This housing closes the rear of a welding actuator round its brake and encoder, and carries both cable connectors on top. Sizes are from the axis and the housing's rear face.

- Ahead: a 111.3 mm square block. Its locating lip is 100.8 mm square with 28.9 mm corners, 3 mm long. It clamps on a metal rim 103 mm square, with a flat gasket outside.
- Behind: a cover with the same lip. Its O-ring presses on a band out to 106.2 mm square.
- The two faces are 78 mm apart. Four M5 screws at ±47, ±47 mm run from cover to block.
- Inside: a brake 76 mm in diameter, and wires looping out to 49 mm on each side.
- Connectors, 21 mm from the rear face: shell 18 at -22.5 mm (barrel 25.4, M3 on a 27 mm square) and shell 20 at +22.5 mm (barrel 28.6, M3 on 29.4 mm).
- Spatter and IP65; 600 a year.

The job is a sealed sleeve with flat ends that also takes knocks on two connectors. At 600 a year I mill it from 6061-T6 bar, with no casting tool to pay for.

The inside is 101 mm square with 29 mm corners, which gives each lip 0.1 mm a side. That leaves 5.15 mm walls: enough thread for the M3 connector screws, and room for wires beside the brake. The large corner radius is there for the cover screws. It leaves solid corners, where each 7 mm screw way keeps about 3.5 mm of metal towards the room, so the screws stay outside the sealed space.

The connector openings are 26.4 and 29.6 mm, 1 mm over the barrels, with 17 mm of wall between them. The M3 holes go right through, so their screws need seals under the heads. The outside is 111.3 mm square to match the block, with 7 mm chamfers on its long corners.

The part in CadQuery (millimetres):

```python
"""Ribbed feedback housing."""

import cadquery as cq


def corners(x, y, centre=(0, 0)):
    return [(centre[0] + i * x, centre[1] + j * y) for i, j in ((1, 1), (-1, 1), (-1, -1), (1, -1))]


WIDTH = 111.3
HALF = WIDTH / 2
EDGE = 0.5  # edge break and lead-in
GASKET_GAP = 0.8
ROOM, ROOM_R = 101, 29  # inside of the feedback housings
COVER_HOLES = corners(47, 47)
COVER_WAY_D = 7
RIBBED_CHAMFER = 7
RIBBED_JOINT = 0  # station (place along the actuator's axis, counted toward the rod) of the motor housing's rear end, ahead of the block
RIBBED_BLOCK_L = 63
RIBBED_REAR_L = 78
RIBBED_REAR_AT = RIBBED_JOINT - RIBBED_BLOCK_L - GASKET_GAP - RIBBED_REAR_L
RIBBED_PLUGS_AT = RIBBED_REAR_AT + 21  # station of both connectors
RIBBED_PLUGS_X = 22.5
SHELL_HOLES = {18: 27, 20: 29.4}
SHELL_BACK_D = {18: 25.4, 20: 28.6}
SHELL_SCREW = 3
SHELL_ROOM = 1


def from_top(points, y=HALF):
    """Places on the top face, from (across, z)."""
    return cq.Workplane("XZ", origin=(0, y, 0)).pushPoints(points)


def shell_holes(shell, centre):
    return corners(SHELL_HOLES[shell] / 2, SHELL_HOLES[shell] / 2, centre)


RIBBED_SOCKETS = [(18, (-RIBBED_PLUGS_X, RIBBED_PLUGS_AT - RIBBED_REAR_AT)), (20, (RIBBED_PLUGS_X, RIBBED_PLUGS_AT - RIBBED_REAR_AT))]
length = RIBBED_REAR_L
sockets = RIBBED_SOCKETS

room = cq.Workplane("XY").rect(ROOM, ROOM).extrude(length).edges("|Z").fillet(ROOM_R)
cover_ways = cq.Workplane("XY").pushPoints(COVER_HOLES).circle(COVER_WAY_D / 2).extrude(length)

shell = (
    cq.Workplane("XY")
    .rect(WIDTH, WIDTH)
    .extrude(length)
    .edges("|Z")
    .chamfer(RIBBED_CHAMFER)
    .faces("<Z or >Z")
    .edges()
    .chamfer(EDGE)
    .cut(room)
    .cut(cover_ways)
)
for size, centre in sockets:
    shell = shell.cut(from_top([centre]).circle((SHELL_BACK_D[size] + SHELL_ROOM) / 2).extrude(HALF / 2))
    shell = shell.cut(from_top(shell_holes(size, centre)).circle(SHELL_SCREW / 2).extrude(HALF / 2))

result = shell
```
